A plastic robot cover needs a screw point near its rim, on a wall that leans inward, and the screw's preload must not load that wall. The point is a separate piece, fixed to the wall. Datum: the screw's axis and the rim, z = 0, with z up into the cover.

The wall is PC-ABS. It stands 7.4 mm from the axis at the rim and leans toward it by 1.65°. On it two ribs, 1.2 mm proud, start at z = 2 and run upward. Their inner flanks undercut by 20°, stand 16 mm apart at the wall and close by 0.55° a side.

Below the rim lies a tray of cast aluminium A356 with a seat 10.5 mm across and 1.2 mm deep, and 3.8 mm of metal under it. An M4 × 12 screw comes up through a 4.5 mm hole in that. The cover comes off for service, so the thread must last. Two per robot: 8,000 a year.

The boss is moulded in PC-ABS, like the wall, so that the two bond well. Its back is a tapered dovetail that slides up between the ribs with 0.05 mm for adhesive. Ears at its foot, 18.8 mm across, meet the ribs' lower ends and set the height.

The post is 10 mm across and 16 mm high. The melt flows round an 8 mm M4 insert, which gives a thread that bears repeated use. A 1.2 mm pilot puts the insert's end on the floor of the tray's seat, while the plastic foot stays 0.3 mm off the tray's top. The screw therefore clamps insert against tray, and neither bond nor wall carries preload.

For this the insert is 6 mm across. One of 5 mm over the 4.5 mm hole would bear on a ring of only 3.7 mm². At 1 N m the screw pulls about 1 / (0.2 × 0.004) = 1,250 N, which would make 335 MPa; A356 yields at about 200 MPa even when hardened. The insert would sink in and leave part of the preload on the plastic pilot, which creeps. At 6 mm the ring is 12.4 mm² and bears 101 MPa, half the hardened metal's yield, with 2 mm of plastic still round the insert. As cast, A356 yields at only about 100 MPa, so the tray's designer is asked to have it hardened to T6.

The screw has 12 - 3.8 = 8.2 mm above the seat's floor, the insert's whole length; a clearance hole above takes its tip. A 3.5 mm web joins post and back. The back is only 1.4 mm thick at the top, and all upright faces have 0.55° of draft or more.

The model, in CadQuery:

```python
"""Cover boss. Its back slides up the dovetail until its ears meet the ribs' ends, and is bonded to the wall. The screw draws its insert on to the tray, so the bond bears no preload."""

import math
import cadquery as cq

COVER_BOSS = 10
COVER_BOSS_H = 16
BOSS_PILOT_H = 1.2
BOSS_DRAFT = 0.55
BOND = 0.05
BOSS_BACK, BOSS_WEB, BOSS_FOOT = 1.4, 3.5, 0.3  # the thickness of its back and its web, and how far its foot stays off the tray
DOVETAIL_HALF, DOVETAIL_ROOT, DOVETAIL_INNER, DOVETAIL_START = 8, 1.4, 20, 2  # the ribs that guide a boss: their inner flanks' angle, and their ends above the rim
WALL_REACH, WALL_LEAN = 7.4, 1.65
CLEARANCE = {3: 3.4, 4: 4.5, 5: 5.5, 6: 6.6}
INSERT_D, INSERT_L = 6, 8  # M4, over its knurl; a slimmer one would sink into the tray


def slope(angle):
    return math.tan(math.radians(angle))


def post(r, z0, z1):
    """A drafted boss from z0 to z1, of radius r at z1."""
    height = abs(z1 - z0)
    return cq.Workplane(
        obj=cq.Solid.makeCone(
            r + height * slope(BOSS_DRAFT), r, height, cq.Vector(0, 0, z0), cq.Vector(0, 0, z1 - z0)
        )
    )


def prism(section, z0, z1):
    """A straight-sided loft between the sections at z0 and z1."""
    return (
        cq.Workplane("XY", origin=(0, 0, z0))
        .polyline(section(z0)).close()
        .workplane(offset=z1 - z0)
        .polyline(section(z1)).close()
        .loft(ruled=True)
    )


def flank(y, z):
    """Where the inner flank of a dovetail rib lies, across its boss."""
    grow = (z - DOVETAIL_START) * slope(BOSS_DRAFT)
    root = DOVETAIL_HALF - grow / math.cos(math.radians(DOVETAIL_INNER))
    return root - (WALL_REACH - DOVETAIL_START * slope(WALL_LEAN) - y) * slope(DOVETAIL_INNER)


# Under the leaning wall it would lock the cover's core, so it is moulded apart
def back(z):
    return WALL_REACH - BOND - z * slope(WALL_LEAN)


def front(z):
    return back(COVER_BOSS_H) - BOSS_BACK - (COVER_BOSS_H - z) * slope(BOSS_DRAFT)


def back_section(z):
    side = [(flank(y, z) - BOND, y) for y in (front(z), back(z))]
    return side + [(-x, y) for x, y in side[::-1]]


def ear_section(z):
    ear = DOVETAIL_HALF + DOVETAIL_ROOT - z * slope(2)
    return [(ear, front(z)), (ear, back(z)), (-ear, back(z)), (-ear, front(z))]


def web_section(z):
    grow = (COVER_BOSS_H - z) * slope(BOSS_DRAFT)
    x, y = BOSS_WEB / 2 + grow, front(COVER_BOSS_H) + BOSS_BACK / 2 + grow
    return [(x, -grow), (x, y), (-x, y), (-x, -grow)]


boss = (
    prism(back_section, BOSS_FOOT, COVER_BOSS_H)
    .union(prism(ear_section, BOSS_FOOT, DOVETAIL_START))
    .union(prism(web_section, BOSS_FOOT, COVER_BOSS_H))
    .union(post(COVER_BOSS / 2, BOSS_FOOT, COVER_BOSS_H))
    .union(post(COVER_BOSS / 2, BOSS_FOOT, -BOSS_PILOT_H))
)

# the insert stands on the core's pin, and the melt fills its knurl
pocket = cq.Workplane("XY", origin=(0, 0, -BOSS_PILOT_H)).circle(INSERT_D / 2).extrude(INSERT_L)
boss = boss.cut(pocket).cut(post(CLEARANCE[4] / 2, COVER_BOSS_H, INSERT_L - BOSS_PILOT_H))

result = boss
```
